A whole gripper of about 0.7 kg hangs on this piece, and it is clamped and released for every daily wash. Datum: the front face of the adapter's neck.

- The neck has a socket of 20 mm, 10.5 mm deep. Three M5 screws with 90 degree cone points come in radially, 120 degrees apart, 5 mm behind the datum, at 2 N m each.
- Ahead of the datum lies the gripper's back plate, with a 20 mm bore. It widens to 26.2 mm from 3.4 to 6 mm ahead, where the hub closes it.
- Tightening the screws must pull the plate against the neck, whose face is 45 mm across inside its chamfer.
- Worst load: a 200 N knock from the side, 81 mm ahead of the datum.
- It stays in the gripper when that comes off.
- Hot water, mild detergent, steel points pressing on it at every change.
- 300 a year.

The cone points bear on a small spot at every change and would soon chew up aluminium and break its anodising. So the stud is stainless 316, turned with its shank, groove and head seat in one chucking.

The shank is 19.96 mm and reaches 9.5 mm into the socket, 1 mm short of the floor, so it never bottoms. Its groove is 2 mm deep with 45 degree flanks and is centred 4.5 mm behind the neck face, 0.5 mm ahead of the screws. They therefore meet the rear flank and draw the stud in.

At 2 N m an M5 pushes with about 2 kN, and three give some 4.4 kN of pull after friction. The knock needs 200 × 81 / 22.5 = 720 N. With the 12 mm bore, the groove's root leaves 87 mm², so the pull makes about 51 MPa.

The head is 26 mm across and 2.5 mm thick. It lies in the plate with 0.1 mm over it.

The model, in build123d:

```python
"""Stud. The whole gripper hangs on it. Its head is shut in between back plate and hub.

z = 0 is the underside of the head, 3.4 mm ahead of the neck's front face; +Z points ahead.
"""

from build123d import *

LEAD_IN, BREAK = 0.5, 0.3  # chamfers: of the shank's end; of the bore and the head
PILOT_PLAY = 0.04  # of the shank in the neck's socket, taken off the shank's diameter
WRIST_T = 5
DISC_T = 8.5
FLANGE_T = 6
NECK_H = 10.5
SOCKET_D = 20
SET_Z = 11.5
STUD_HEAD_D, STUD_HEAD_T, STUD_BORE, STUD_REACH = 26, 2.5, 12, 9.5
STUD_GROOVE, STUD_ROOT, STUD_DRAW = 2, 1, 0.5  # depth and root width of the groove, and how far it lies ahead of the screws
STUD_PLAY = 0.1  # round its head and over it
PLATE_T = 6
Z_DISC = WRIST_T
Z_FLANGE = Z_DISC + DISC_T
Z_PLATE = Z_FLANGE + FLANGE_T + NECK_H
Z_BASE = Z_PLATE + PLATE_T
Z_STUD = Z_BASE - STUD_HEAD_T - STUD_PLAY
STUD_R, STUD_END = (SOCKET_D - PILOT_PLAY) / 2, Z_PLATE - STUD_REACH - Z_STUD
STUD_WAIST = Z_FLANGE + SET_Z + STUD_DRAW - Z_STUD
STUD_SECTION = [
    (STUD_BORE / 2, STUD_END, BREAK), (STUD_R, STUD_END, LEAD_IN), (STUD_R, STUD_WAIST - STUD_ROOT / 2 - STUD_GROOVE, 0),
    (STUD_R - STUD_GROOVE, STUD_WAIST - STUD_ROOT / 2, 0), (STUD_R - STUD_GROOVE, STUD_WAIST + STUD_ROOT / 2, 0),
    (STUD_R, STUD_WAIST + STUD_ROOT / 2 + STUD_GROOVE, 0), (STUD_R, 0, 0),
    (STUD_HEAD_D / 2, 0, BREAK), (STUD_HEAD_D / 2, STUD_HEAD_T, BREAK), (STUD_BORE / 2, STUD_HEAD_T, BREAK)]


def chamfered(section):
    """The corner points of a half section, with its chamfers cut."""
    points = []
    for k, (r, z, size) in enumerate(section):
        here = Vector(r, z)
        ways = [(Vector(*section[(k + step) % len(section)][:2]) - here).normalized() for step in (-1, 1)]
        points += [here + way * size for way in ways] if size else [here]
    return [(p.X, p.Y) for p in points]


def turned(section):
    """A half section, revolved about Z."""
    with BuildPart() as body:
        with BuildSketch(Plane.XZ):
            Polygon(*chamfered(section), align=None)
        revolve(axis=Axis.Z)
    return body.part


with BuildPart() as stud:
    add(turned(STUD_SECTION))

result = stud.part
```
